A cable chain tows from the end of a moving sheet steel hood, and this piece reaches out from the hood's top to hold it. Datum: the hood's end edge, x outward; y from the chain's centre line.

The hood has four M6 press nuts, 42 and 132 mm inside the edge, at y = ±86. The chain, 140 mm wide, ends in two steel brackets. Its last pin is at x = 207 and must lie 45.6 mm above the hood's top; the brackets' feet are 35.6 mm below the pin. They screw down with M6 at x = 60 and 157, y = ±95, and reach to y = ±110. The same screws clamp a 6 mm steel rest under this piece and end in its M6 threads. The rest reaches out to x = 362 and carries a plastic skid under the chain, from x = 212 to 352.

Seven cables leave the chain and bend down into an opening in the hood's end wall, 65 mm below its top. They mustn't rub on an edge.

Count on 500 N downward, anywhere from the pin to the skid's outer end, for the sagging chain and somebody's hand. One per machine, 120 a year. Width up to 270 mm.

The cables have to drop between the two brackets, so the plate is a fork. Its gap is as wide as the chain, 140 mm, and runs from the tip back to 24 mm outside the hood's edge, with 8 mm radii at its root. The cables bend down in the open gap.

The heights leave 10 mm for the plate. Each tine is 52 mm wide, so the brackets' feet lie fully on it. At the gap's root, 328 mm from the skid's outer end, both tines together see 500 x 328/(104 x 10²/6) = 95 MPa in S235, which yields at 235.

The plate is 350 x 244 mm. It lies 155 mm deep on the hood, so its four screws, 90 mm apart along the chain, spread the tilting load over the thin sheet. Eight 6.6 mm holes take the screws for hood and brackets.

The outline is laser-cut, the holes are drilled, and the plate is powder coated. It needs no bend or weld.

CAD program (build123d, mm):

```python
"""Chain fork. x starts 288 mm inside the hood's end edge and runs inward, so outward is -x; z starts at the hood's top."""

import math
from collections import namedtuple
from build123d import *

DOWN = (0, 0, -1)
BOTH = (-1, 1)
HANGING = (Align.CENTER, Align.CENTER, Align.MAX)
CLEAR = {4: 4.5, 5: 5.5, 6: 6.6, 8: 9, 10: 11, 12: 13.5, 16: 18}
Holes = namedtuple("Holes", "d depth way at blind", defaults=[False])  # a pattern: size, depth, direction, mouths
LINK_W = 140
FORK_XS, FORK_W, FORK_T, FORK_THROAT = (-483, -133), 244, 10, -312
FORK_SCREWS = Holes(CLEAR[6], FORK_T, DOWN, [(x, s * 86, FORK_T) for x in (-246, -156) for s in BOTH])
TOW_SCREWS = Holes(CLEAR[6], FORK_T, DOWN, [(x, s * 95, FORK_T) for x in (-445, -348) for s in BOTH])


def facing(point, way, back=0):
    """The place of a hole or screw that points along way, drawn back from its mouth."""
    return Plane(Vector(point) - Vector(way) * back, z_dir=-Vector(way)).location


def mouths(holes, back=0):
    return Locations(*[facing(point, holes.way, back) for point in holes.at])


def drilled(holes, d=None, depth=None):
    """Cuts a pattern of plain holes; blind ones end in the drill's point."""
    r, depth = (d or holes.d) / 2, depth or holes.depth
    with mouths(holes):
        Cylinder(r, depth, align=HANGING, mode=Mode.SUBTRACT)
    if holes.blind:
        with mouths(holes, -depth):
            Cone(0, r, r * math.tan(math.radians(31)), align=HANGING, mode=Mode.SUBTRACT)


def outline(plane, corners):
    """A face through corners (u, v) or (u, v, radius), whichever way round they run."""
    points = [corner[:2] for corner in corners]
    turning = sum(a[0] * b[1] - b[0] * a[1] for a, b in zip(points, points[1:] + points[:1]))
    with BuildSketch(plane) as face:
        Polygon(*(points if turning > 0 else points[::-1]), align=None)
        for u, v, radius in (corner for corner in corners if len(corner) == 3):
            fillet(face.vertices().sort_by_distance((u, v, 0))[0], radius)
    return face.sketch


(tip, heel), w, gap = FORK_XS, FORK_W / 2, LINK_W / 2
with BuildPart() as fork:
    extrude(outline(Plane.XY, [(tip, -w, 3), (heel, -w, 6), (heel, w, 6), (tip, w, 3), (tip, gap), (FORK_THROAT, gap, 8), (FORK_THROAT, -gap, 8), (tip, -gap)]), FORK_T)
    drilled(FORK_SCREWS)
    drilled(TOW_SCREWS)

result = fork.part
```
